We need a carrier for the power board of a small unmanned aircraft, in a hull tube of 44 mm bore. It also anchors the wing's mounting. x runs aft from the battery end plate's rear face, y to starboard, z up from the tube's axis; angles run from starboard over the top.

- Board: 84×35×1.6, underside at z -9, front edge at x 4.2; M2 screws at x 8.2 and 84.2, y ±14. It is plugged from above; charger, key and the cells' plug reach it from below.
- End plate: threaded M2 pilot, 5.6 across, 3 long, at radius 17.3, 255°; M2 nuts at radius 19, 207° and 327°, their rods standing 2.8 proud.
- Socket bridge: two feet, 6 long and 2.5 deep, at x 62.2 under z -2, by the bore.
- Wing mounting: vertical M2.5 screws at x 93.2, y ±9, tips at z 14.4; either may pull 61 N.
- Hall switch 3×4×1.5, centred at x 91.7, underside z 19.3.
- Tail adapter butts at x 97.2 and must not turn.

60 a year.

Access from both sides settles the form: two side rails, cut off at z -2 and 35.6 mm apart, so the board drops in from above and stays open below. Each rail has a 1 mm ledge under the board's edge, and four posts with M2 inserts take its screws.

At the rear, an 8 mm long ring closes round the bore. A beam across its top holds two M2.5 inserts. The wing screws' pull presses this ring against the tube from inside, so the tube's wall carries it rather than the thin rails.

The front end finds its place by itself. A 5.9 bore goes over the pilot, and pockets 3.5 deep go over the nuts and stop it turning. Two tapered keys on the rear face, 5 long, do the same for the adapter.

Rails, posts, beam and pockets in one piece would need a mould with slides. At 60 a year, sintered PA12 is the sensible choice.

The part in CadQuery (millimetres):

```python
"""Power cradle. Carries the power board open from above, anchors the saddle (the wing's mounting) and butts against the boom adapter (the tail adapter).

Here x runs aft from the aircraft's nose tip: the end plate's rear face, the brief's x 0, lies at RAIL_X = 349.8. y and z are the brief's.
"""

import math
import cadquery as cq

TUBE_R = 23
TUBE_WALL = 1
BORE_R = TUBE_R - TUBE_WALL
SPIGOT_R = BORE_R - 0.15
WALL = 1.5  # printed shells
LEAD_IN = 0.4
CLEAR = {2: 2.4, 2.5: 2.9, 3: 3.4}  # holes for screws
WEDGE = (5, 2.5, 5)  # keys that clock one round piece to the next: root, tip and length
PCB_W = 35
POWER_X = 396
POWER_Z = -9
LEDGE = 1
POWER_HOLES = [(x, y) for x in (-38, 38) for y in (-14, 14)]
RAIL_TOP = -2
BULKHEAD_X = (196, 211)
FRAME_X, SADDLE_SCREW_X, SADDLE_SCREW_Y, FRAME_BEAM_Z, HALL = (439, 447), 443, 9, 18.5, (3, 4, 1.5)
BRIDGE_X = (404, 420)
BRIDGE_TENON = (6, 2.5)
CRADLE_SCREW, CRADLE_PILOT, CRADLE_HOOP = (17.3, 255), (5.6, 3), 6  # radius and angle; the boss that centres the cradle
CELL_L = 65
BUS_T = 0.3
TIE_RING = 19
TIE_ANGLES = (87, 207, 327)
THRUST_WALL = 2
PAD_GAP = 1.4
BUNDLE_L = CELL_L + 2 * BUS_T
BAY_L = BUNDLE_L + 2 * PAD_GAP
BAY_X = [BULKHEAD_X[0] - BAY_L, BULKHEAD_X[1], BULKHEAD_X[1] + BAY_L]  # one ahead of the bulkhead, for the balance
CRADLE_X = BAY_X[2] + BAY_L
RAIL_X = CRADLE_X + THRUST_WALL
PIVOT_X = 415
MAGNET_AT = 26.5
SIDES = (-1, 1)  # port, starboard
INSERTS = {"power": (2, 3), "frame": (2.5, 4)}


def polar(r, angle):
    return r * math.cos(math.radians(angle)), r * math.sin(math.radians(angle))


def across(x):
    """A workplane across the tube, facing aft."""
    return cq.Workplane("YZ", origin=(x, 0, 0))


def block(xs, ys, zs):
    size = [abs(b - a) for a, b in (xs, ys, zs)]
    return cq.Workplane("XY").box(*size, centered=False).translate((min(xs), min(ys), min(zs)))


def ring(xs):
    """A hoop that slides in the tube."""
    return across(xs[0]).circle(SPIGOT_R).circle(SPIGOT_R - WALL).extrude(xs[1] - xs[0])


edge = PCB_W / 2
hall_x, hall_z = PIVOT_X + MAGNET_AT, SPIGOT_R - 2.6
screw_y, screw_z = polar(*CRADLE_SCREW)
pilot_d, pilot_depth = CRADLE_PILOT

cradle = (
    ring((RAIL_X, RAIL_X + CRADLE_HOOP))
    .cut(block((RAIL_X, FRAME_X[0]), (-TUBE_R, TUBE_R), (RAIL_TOP, TUBE_R)))
    .union(across(RAIL_X).moveTo(screw_y, screw_z).circle(pilot_d / 2 + 1.4).extrude(pilot_depth + WALL))
    .union(ring(FRAME_X))
)

# rails, with a ledge under each edge of the board
rail_span = (RAIL_X, FRAME_X[0])
rails = (
    across(RAIL_X)
    .circle(SPIGOT_R - 0.1)
    .extrude(FRAME_X[0] - RAIL_X)
    .intersect(block(rail_span, (-TUBE_R, TUBE_R), (RAIL_TOP - TUBE_R, RAIL_TOP)))
    .cut(block(rail_span, (LEDGE - edge, edge - LEDGE), (-TUBE_R, TUBE_R)))
    .cut(block(rail_span, (-edge - 0.3, edge + 0.3), (POWER_Z, POWER_Z + TUBE_R)))
)
cradle = cradle.union(rails)

posts = cq.Workplane("XY", origin=(POWER_X, 0, POWER_Z)).pushPoints(POWER_HOLES).circle(2.8).extrude(-4.6)
cradle = cradle.union(posts)
for dx, y in POWER_HOLES:
    x = POWER_X + dx
    cradle = cradle.union(block((x - 2, x + 2), (y, math.copysign(edge, y)), (POWER_Z - 3.6, POWER_Z)))

# pockets that go over the nuts, and clock the cradle
pockets = (
    across(RAIL_X)
    .polarArray(TIE_RING + 2, TIE_ANGLES[0], 360, len(TIE_ANGLES))
    .slot2D(4 + 5.2, 5.2)
    .extrude(3.5)
)
cradle = cradle.cut(pockets)

pilot_r = (pilot_d + 0.3) / 2
lead_in = cq.Solid.makeCone(
    pilot_r + LEAD_IN, pilot_r, LEAD_IN, cq.Vector(RAIL_X, screw_y, screw_z), cq.Vector(1, 0, 0)
)
cradle = (
    cradle
    .cut(across(RAIL_X).moveTo(screw_y, screw_z).circle(pilot_r).extrude(pilot_depth))
    .cut(cq.Workplane(obj=lead_in))
    .cut(across(RAIL_X + pilot_depth).moveTo(screw_y, screw_z).circle(CLEAR[2] / 2).extrude(WALL))
)

# The feet of the socket bridge, seen along the tube.
play = 0.15
tenon_h = BRIDGE_TENON[1] + play
tenons = (
    across(sum(BRIDGE_X) / 2)
    .pushPoints([(s * (BORE_R - 0.5), RAIL_TOP - tenon_h / 2) for s in SIDES])
    .rect(4 + 2 * play, tenon_h)
    .extrude(BRIDGE_TENON[0] / 2 + play, both=True)
)
cradle = cradle.cut(tenons)

# beam under the saddle's screws
beam = (
    across(FRAME_X[0])
    .circle(SPIGOT_R - 0.3)
    .extrude(FRAME_X[1] - FRAME_X[0])
    .intersect(block(FRAME_X, (-13, 13), (FRAME_BEAM_Z - 4, FRAME_BEAM_Z + 6)))
)
cradle = cradle.union(beam).cut(
    block(
        (FRAME_X[0], hall_x + HALL[0] / 2 + 0.3),
        (-HALL[1] / 2 - 0.3, HALL[1] / 2 + 0.3),
        (hall_z, TUBE_R),
    )  # nest of the Hall switch
)

root, tip, length = WEDGE
wedge = (
    cq.Workplane("XZ", origin=(FRAME_X[1], SPIGOT_R - 0.15, 0))
    .polyline([(0, -root / 2), (length, -tip / 2), (length, tip / 2), (0, root / 2)])
    .close()
    .extrude(1.3)
)
cradle = cradle.union(wedge).union(wedge.mirror("XZ"))

# Seats for the inserts, with room under them for the screw's tip.
m, length = INSERTS["frame"]
frame_holes = (
    cq.Workplane("XY", origin=(SADDLE_SCREW_X, 0, FRAME_BEAM_Z + 4))
    .pushPoints([(0, s * SADDLE_SCREW_Y) for s in SIDES])
    .circle((m + 1) / 2)
    .extrude(-(4 + length + 2))
)
cradle = cradle.cut(frame_holes)

m, length = INSERTS["power"]
for d, depth in ((m + 1, length), (m + 0.4, length + 0.8)):
    cradle = cradle.cut(
        cq.Workplane("XY", origin=(POWER_X, 0, POWER_Z)).pushPoints(POWER_HOLES).circle(d / 2).extrude(-depth)
    )

result = cradle
```
